This ring seals a keg coupler's gas space against the flat floor of the keg's well, and seats the coupler as it is twisted home.

Sizes are measured down from the coupler's flange, on its axis:
- Flange 40.6 mm across. Below it a 30 mm spigot, 3 mm high, then a retaining lip 32 mm across and 2 mm high.
- When locked, the keg's floor is 7.0 mm below the flange, or 7.5 mm under the highest keg lugs. Both must seal.
- Seating force about 200 N; the coupler turns about 50° while the ring is pressed.
- Gas at 3 bar inside the ring, air outside.
- It must pass between keg lugs 42 mm apart.
- Beer, carbon dioxide, mild alkaline cleaner.
- Replaceable by hand.
- 20,000 a year.

The seal has to work at two floor heights, so I split the job between a soft lip and a firm heel.

The free lip reaches 8.5 mm below the flange. It leans inward, so gas behind it presses it onto the floor. The heel round it reaches 7.5 mm: under the highest lugs it just lands, and at 7.0 mm it is squeezed 0.5 mm and seats the coupler. A groove between the two gives the lip room to fold.

EPDM suits beer and alkaline cleaner. The ring is compression moulded and parted at the edge of its flat back, away from the sealing lip.

The inner hole is 28.6 mm on a 30 mm spigot. This 5% stretch holds the ring on without glue, behind the retaining lip, and it can be pulled off by hand. The stretch also widens the outside. A ring moulded at the flange's 40.6 mm would become, at unchanged height, √(40.6² − 28.6² + 30²), about 41.6 mm. It would stand 0.5 mm proud of the flange all round and have only 0.2 mm a side between the lugs, which an off-centre coupler uses up. So the free outside is 39.6 mm, which the stretch widens to √(39.6² − 28.6² + 30²), about 40.6 mm. The fitted ring is flush with the flange and clears the lugs by 0.7 mm a side. The radius on the heel's outer edge is 1 mm, as 1.5 mm would leave the heel no flat.

CAD program (CadQuery, mm):

```python
"""Base gasket. The soft lip lands first, and the gas presses it onto the well's floor; the heel round it then seats the coupler.

Heights run up from the free lip's edge; the coupler's flange is at 8.5.
"""

import cadquery as cq

FLANGE_Z = 8.5
GASKET_D = 39.6  # as moulded; stretched onto the spigot, it widens to the flange's 40.6
SKIRT_Z = 3.5
LIP_D, LIP_TOP, SPIGOT_D = 32, 5.5, 30  # seat of the base gasket
HEEL_Z = 1  # the base gasket's heel stands so far over its sealing lip
GASKET_LIP = [(14.2, 0.4), (14.8, 0), (16.9, 2.5, 0.5), (17.9, HEEL_Z, 0.5)]  # radius and height


def outline(*corners):
    """A sketch through corners (u, v) or (u, v, radius)."""
    points = [corner[:2] for corner in corners]
    sketch = cq.Sketch().polygon(points + points[:1])
    for u, v, radius in (corner for corner in corners if len(corner) == 3):
        sketch = sketch.reset().vertices(cq.selectors.NearestToPointSelector((u, v, 0))).fillet(radius)
    return sketch.reset()


grip, skirt = SPIGOT_D / 2 - 0.7, LIP_D / 2 - 0.5  # stretched onto the spigot
profile = outline((skirt, SKIRT_Z - 0.5), *GASKET_LIP, (GASKET_D / 2 - 0.4, HEEL_Z, 1), (GASKET_D / 2, FLANGE_Z), (grip, FLANGE_Z),
                  (grip, LIP_TOP), (skirt, LIP_TOP))

result = cq.Workplane("XZ").placeSketch(profile).revolve(360, (0, 0, 0), (0, 1, 0))
```
